Inside each rectifier stack, wires connect a diode board to the top cap and to two contact pins. We want one wire for all three places, 5,400 a year.

Datum: the centre of the board's solder hole, 1.8 mm in diameter. The board is 1.6 mm thick, and its near face is 2.5 mm from the line on which cap and pins lie. That line runs parallel to the board.

- Upward, the cap's outer face is 28 mm from the datum. The wire leaves through a 1.8 mm hole and is soldered outside.
- Downward, a pin's blind 1.8 mm bore begins 19.2 mm away and ends at 30 mm.

The top wire carries 2.2 A rms. Resin later surrounds the board and both lower wires. Of the top wire it covers only the first 5 mm above the datum; the rest runs through air to the cap.

One length can serve both ends. It must exceed 28 mm to show outside the cap and stay under 30 mm to clear the bottom of a pin's bore. I choose 29 mm, which leaves 1 mm for the solder bead at the cap and 1 mm of clearance in the pin.

Tinned copper wire of 1.6 mm fits the 1.8 mm holes with room for solder. At 2.0 mm² the current density is 1.1 A/mm².

A single square bend turns the wire into the board. Its middle radius is 2.4 mm, so the curve ends just before the board's face at 2.5 mm and the wire enters the hole straight. The short leg reaches 5.6 mm from the long one, 1.5 mm past the board's far face, for the solder joint.

The part in build123d (millimetres):

```python
"""End wire.

The origin lies on the line of cap and pins, opposite the board's solder hole. The long leg runs along -X,
towards the cap or pin; the short leg runs along +Y, and enters the hole at Y = 2.5.
"""

from build123d import *

WIRE_D = 1.6
WIRE_L = 29
WIRE_BEND = 2.4
WIRE_PATH = [WIRE_L - WIRE_BEND, (90, WIRE_BEND), 2 * WIRE_D]


def bent(steps, plane):
    """Middle line of a bent strip or wire, from the plane's origin along its x."""
    with BuildLine() as line:
        at, way = Vector(), Vector(1, 0)
        for step in steps:
            edge = JernArc(at, way, step[1], step[0]) if isinstance(step, tuple) else Line(at, at + way * step)
            at, way = edge @ 1, edge % 1
    return plane * line.wire()


WIRE_PLANE = Plane((-WIRE_L, 0, 0), (1, 0, 0))
d = WIRE_D
steps = WIRE_PATH
plane = WIRE_PLANE

path = bent(steps, plane)
with BuildPart() as wire:
    with BuildSketch(Plane(plane.origin, z_dir=plane.x_dir)):
        Circle(d / 2)
    sweep(path=path)

result = wire.part
```
